Cover for the terminal box on a wash-down motor; taken off by an electrician. Datum: the lid's underside, z = 0, centred on the box.

- Box: rim 102.4 mm square, octagonal opening 88 mm across, four M4 threads, 7.5 long and open below, at (±46.5, ±46.5).
- Between them lies a nitrile gasket, 0.8 mm thick when squeezed. Its inside is an octagon 92 mm across, and it needs a flat, stiff rim.
- Screws: M4 x 14 with collared heads 8 mm across and 4 high, the collars serrated underneath to earth the lid.
- Supply wires bend over the terminals below and need some height.
- Room above: 30 mm.
- Hosed daily, IP55.
- Yearly number: 20,000.

With the gasket taking up small errors, the lid can be used as cast: aluminium A380, die cast with its screw holes, then painted. Nothing is machined.

- The rim is 5.5 mm thick and 103 mm square, which keeps it stiff between screws that stand 93 mm apart. Its flat land matches the gasket's octagon.
- The screws go through 5.5 mm of rim and 0.8 mm of gasket, which leaves 7.7 mm, enough to fill the box's 7.5 mm of thread.
- Their holes taper from 4.9 mm at the top to about 4.5 mm, so the core pins draw out and an M4 screw still passes.
- Paint and gasket insulate the lid from the box, so the screws' serrated collars have to bite through the paint and earth it. Plain heads won't do.
- The middle rises to 12 mm and is hollowed 9.5 mm deep, for the bent wires, under a 2.5 mm top.
- The raised part's sides slope at 25°, so it leaves the die easily. It also stands higher than the screw heads, which end at 9.5 mm.

CAD program (OpenSCAD, mm):

```openscad
// Lid.

$fn = 96;

STOCK = 0.5;  // the hole cutters start this far, and 0.1 more, above the surface
BOX_HALF = 45.5;
BOX_CHAMFER = 9;
BOX_WALL = 2.5;
LID_HALF = 51.5;
LID_SCREW = 46.5;
LID_RIM = 5.5;
LID_H = 12;
BOTH = [-1, 1];
RIM_R = 4.8;     // corners of the rim
OCTAGON_R = 5;   // corners of the top and of the cavity
ARC_STEPS = 16;
EPS = 0.01;

function corners(a, b) = [for (i = BOTH, j = BOTH) [i * a, j * b]];

// Centres of the corner arcs of a square with chamfered corners.
function octagon(half, cut, radius) =
    let (a = half - radius, b = half - cut - radius * tan(22.5))
    concat(corners(a, b), corners(b, a));

// Tapered cast hole, going down from the origin.
module cored(d, depth) {
    r = d / 2;
    rotate_extrude()
        polygon([
            [0, STOCK + 0.1],
            [r, STOCK + 0.1],
            [r - depth * tan(2), -depth],
            [0, -depth]
        ]);
}

// Drafted block with round corners of radius r at z = 0 about the centres.
// The top edge is rounded by fillet; the draft goes on below z = 0 by below.
module drafted(centres, r, h, taper, fillet = 0, below = 0) {
    top_r = r - h * tan(taper);
    arc_x = top_r - fillet * tan((90 - taper) / 2);
    edge = fillet > 0
        ? [for (i = [0 : ARC_STEPS])
            let (t = taper + (90 - taper) * i / ARC_STEPS)
            [arc_x + fillet * cos(t), h - fillet + fillet * sin(t)]]
        : [[top_r, h]];

    hull()
        for (c = centres)
            translate(c)
                rotate_extrude()
                    polygon(concat(
                        [[0, -below], [r + below * tan(taper), -below]],
                        edge,
                        [[0, h]]
                    ));
}

module rim() {
    drafted(corners(LID_HALF - RIM_R, LID_HALF - RIM_R), RIM_R,
            LID_RIM, taper = 2, fillet = 0.8);
}

module top() {
    translate([0, 0, LID_RIM])
        drafted(octagon(BOX_HALF + 2, BOX_CHAMFER + 1, OCTAGON_R), OCTAGON_R,
                LID_H - LID_RIM, taper = 25, fillet = 1.5, below = EPS);
}

module cavity() {
    drafted(octagon(BOX_HALF + 0.5, BOX_CHAMFER + 0.5, OCTAGON_R), OCTAGON_R,
            LID_H - BOX_WALL, taper = 20, below = EPS);
}

module lid() {
    difference() {
        union() {
            rim();
            top();
        }
        cavity();
        translate([0, 0, LID_H])
            cored(5, 0.4);
        for (p = corners(LID_SCREW, LID_SCREW))
            translate([p.x, p.y, LID_RIM])
                cored(4.9, LID_RIM + EPS);
    }
}

lid();
```
